We need a cover for the back of a cleanroom cabinet, between 1,360 and 1,590 mm above the floor. The side skins leave 441 mm for it. Seen from behind, M5 threads in the frame lie 205.5 mm either side of the middle, at 1,410 and 1,545 mm. The screws have button heads 2.75 mm high on washers 15 mm wide and 1.2 mm thick, and must not stand out.

A 48.3 mm exhaust pipe leaves the cabinet 13 mm left of the middle, its axis at 1,360 mm, right on the seam with the next cover down. Your cover must come off while the pipe stays connected.

A 375 W motor sits inside, just below the level of this cover. Give its warm air at least 3,500 mm² of outlet above 1,500 mm. Expect 20 to 40 °C and wiping with alcohol. One per cabinet, 150 a year.

The pipe decides the lower edge. Since its axis lies on the seam, the cover has only the upper half of a 50 mm hole, and lifts away from the connected pipe.

The cover is routed from 8 mm polypropylene sheet, which needs no finish and no tool of its own. It is 439 mm wide and stops 1 mm short of the seam below.

Each screw hole is sunk 20 mm wide and 4.2 mm deep. Washer and head take 1.2 + 2.75 = 3.95 mm, so they stay below the surface, and 3.8 mm of sheet is left to clamp. The holes are 9 mm for M5, so at the screws the sheet has 2 mm of play each way to suit a welded frame and its own growth.

Between the side skins it has 1 mm each way, and needs it. From 20 to 40 °C polypropylene grows by about 439 × 0.00015 × 20 = 1.3 mm, while the steel frame widens the 2 mm of play by only 0.15 mm. That leaves the warm cover about 0.8 mm in all. With 0.5 mm each way, a cover 440 mm wide would jam between the skins by about 0.2 mm.

Six slots of 90 × 8 mm, in two rows at 1,513 and 1,533 mm, let the air out. Each opens about 706 mm², so together they give 4,200 mm².

The model, in FreeCAD:

```python
"""Upper rear cover, lying with its outside up: x = 0 in the cabinet's middle, y = 0 on the seam below, 1360 above the floor."""

import FreeCAD as App
import Part
from FreeCAD import Vector

WIDTH = 457
SEAMS = (100, 496, 1034, 1588, 1867)  # edges of the four front panels, from the floor
SEAM_GAP = 1
SKIN_T = 8
SKIN_HOLE = 9
SKIN_SINK = (20, 4.2)
BOWL_X = 13
CHAMBER_Z = (1363, 825)  # window centres, upper and lower
TUBE = 30
INNER_X = WIDTH / 2 - SKIN_T
POST_X = INNER_X - TUBE / 2
EXHAUST_Z = 1360
REAR_SEAMS = (SEAMS[0], 360, EXHAUST_Z, 1590, SEAMS[4])  # facility panel, two rear covers that part at the exhaust pipe, power panel
REAR_SCREW_Z = ((150, 330), (390, 860, 1330), (1410, 1545), (1620, 1815))
AIR_SLOT = (90, 8)
AIR_SLOTS = [(x, z + rise) for z in CHAMBER_Z for rise in (170, 150, -230, -250) for x in (-110, 0, 110)]  # over and under each motor
UP = Vector(0, 0, 1)
DOWN = Vector(0, 0, -1)


def at_z(points, z):
    return [Vector(x, y, z) for x, y in points]


def drill(shape, points, way, d, depth):
    return shape.cut([Part.makeCylinder(d / 2, depth, p, way) for p in points])


def block(x, y, z):
    """A box between the limits x, y and z."""
    return Part.makeBox(x[1] - x[0], y[1] - y[0], z[1] - z[0], Vector(x[0], y[0], z[0]))


def skin_holes(shape, points):
    """Wide holes, sunk for washer and head"""
    shape = drill(shape, at_z(points, 0), UP, SKIN_HOLE, SKIN_T)
    return drill(shape, at_z(points, SKIN_T), DOWN, *SKIN_SINK)


def rear_blank(n, t):
    """Gives rear panel n from the floor, seen from behind, and the places of its screws."""
    half = INNER_X - SEAM_GAP  # a whole gap each side, since the warm sheet grows 1.3 between the side skins
    panel = block((-half, half), (SEAM_GAP if n else 0, REAR_SEAMS[n + 1] - REAR_SEAMS[n]), (0, t))
    return panel, [(x, z - REAR_SEAMS[n]) for x in (-POST_X, POST_X) for z in REAR_SCREW_Z[n]]


def air_slots(n):
    return [(x, z - REAR_SEAMS[n]) for x, z in AIR_SLOTS if REAR_SEAMS[n] < z < REAR_SEAMS[n + 1]]


def slot(x, y, length, width, depth):
    """A slot along x with round ends, centred on x and y."""
    r = width / 2
    end = length / 2
    a = end - r
    wire = Part.Wire([
        Part.LineSegment(Vector(x - a, y - r, 0), Vector(x + a, y - r, 0)).toShape(),
        Part.Arc(Vector(x + a, y - r, 0), Vector(x + end, y, 0), Vector(x + a, y + r, 0)).toShape(),
        Part.LineSegment(Vector(x + a, y + r, 0), Vector(x - a, y + r, 0)).toShape(),
        Part.Arc(Vector(x - a, y + r, 0), Vector(x - end, y, 0), Vector(x - a, y - r, 0)).toShape(),
    ])
    return Part.Face(wire).extrude(Vector(0, 0, depth))


n = 2

cover, screws = rear_blank(n, SKIN_T)
cover = skin_holes(cover, screws)
cover = drill(cover, [Vector(-BOWL_X, EXHAUST_Z - REAR_SEAMS[n], 0)], UP, 50, SKIN_T)
cover = cover.cut([slot(x, y, *AIR_SLOT, SKIN_T) for x, y in air_slots(n)])

result = cover
Part.show(result)
```
